Design the end fitting that joins a hydraulic cylinder's rod to a swinging robot arm. The arm's pin runs in a sealed roller bearing, 60 × 95 × 46 mm, which the fitting must hold. The rod is 40 mm in diameter; its end face lies 110 mm from the pin's axis, in line with the bearing's middle, and it has an M24 × 2 stud that projects 35 mm. The cylinder only pulls: 110 kN in normal work and 156 kN when hot after a fast stroke. The fitting turns in a slot that leaves 29 mm on one side of the bearing's middle and 31 mm on the other, and 71 mm round the pin's axis. The stud must not unscrew as the arm swings. 300 a year.

The bearing fills most of the slot, so the eye is 50 mm thick: 46 mm of seat and a 4 mm shoulder that the outer ring rests on. The bore is drawn at 94.98 mm and made to 95 N7, 94.955 to 94.990 mm, a light press fit.

An outside radius of 65 mm leaves 17.5 mm of metal beside the bearing. At 156 kN the mean stress across the two sides is about 87 MPa, which leaves S355 a reserve for bending of the ring.

A 50 mm wide shank runs out to the rod. Its end is faced at 110 mm, so the rod seats squarely on it when the stud is tightened. The M24 × 2 thread is 40 mm deep and takes all 35 mm of stud, about one and a half diameters. An M6 set screw from the side locks it.

The outline is flame-cut from plate; only the bearing seat, the end face and the threads are machined.

The part in CadQuery (millimetres):

```python
"""Rod eye. The pin's axis is z and the rod lies toward +x; z = 0 is the face on the shoulder's side, and the bearing's middle lies at z = 27."""

import math
import cadquery as cq

LEAD_IN = 0.5
TIGHT = 0.02

BEARINGS = {"5012": (60, 95, 46)}
WIDTH = {size: width for size, (_, _, width) in BEARINGS.items()}
ROD_EYE_R = 65
EYE_T = 50
ROD_D = 40
ROD_END_L = 110


def eye_seat(size, width, middle):
    """For a bearing's outer ring, on a shoulder."""
    bore, shoulder = BEARINGS[size][1], middle - width / 2
    r = (bore - TIGHT) / 2
    lead = 2 * LEAD_IN
    depth = lead * math.sqrt(3)
    seat = (
        cq.Workplane("XZ")
        .polyline([
            (0, shoulder),
            (r, shoulder),
            (r, EYE_T - depth),
            (r + 1.5 * lead, EYE_T + depth / 2),
            (0, EYE_T + depth / 2),
        ])
        .close()
        .revolve(360, (0, 0), (0, 1))
    )
    opening = cq.Workplane("XY", origin=(0, 0, -0.5)).circle((bore - 8) / 2).extrude(shoulder + 0.5)
    return seat.union(opening)


ROD_EYE_MIDDLE = EYE_T - WIDTH["5012"] / 2
THREAD_D, THREAD_DEPTH, THREAD_PITCH = 24, 40, 2
LOCK_D = 6

radius = ROD_EYE_R
nose = ROD_END_L + 2
width = EYE_T

eye = (
    cq.Workplane("XY")
    .circle(radius)
    .extrude(EYE_T)
    .union(cq.Workplane("XY").box(nose, width, EYE_T, centered=(False, True, False)))
    .cut(eye_seat("5012", WIDTH["5012"], ROD_EYE_MIDDLE))
)

# the rod's thread, its tap drill and the spot face at its mouth
rod_end = cq.Workplane("YZ", origin=(ROD_END_L, 0, ROD_EYE_MIDDLE))
eye = (
    eye.cut(rod_end.circle((ROD_D + 1) / 2).extrude(3))
    .cut(rod_end.circle(THREAD_D / 2).extrude(-THREAD_DEPTH))
    .cut(rod_end.circle((THREAD_D - THREAD_PITCH) / 2).extrude(-(THREAD_DEPTH + 2 * THREAD_PITCH)))
)

# the lock screw's hole, from below into the thread
lock = (
    cq.Workplane("XY", origin=(ROD_END_L - 16, 0, -0.5))
    .circle(LOCK_D / 2)
    .extrude(ROD_EYE_MIDDLE - THREAD_D / 2 + 1.5)
)
eye = eye.cut(lock)

result = eye
```
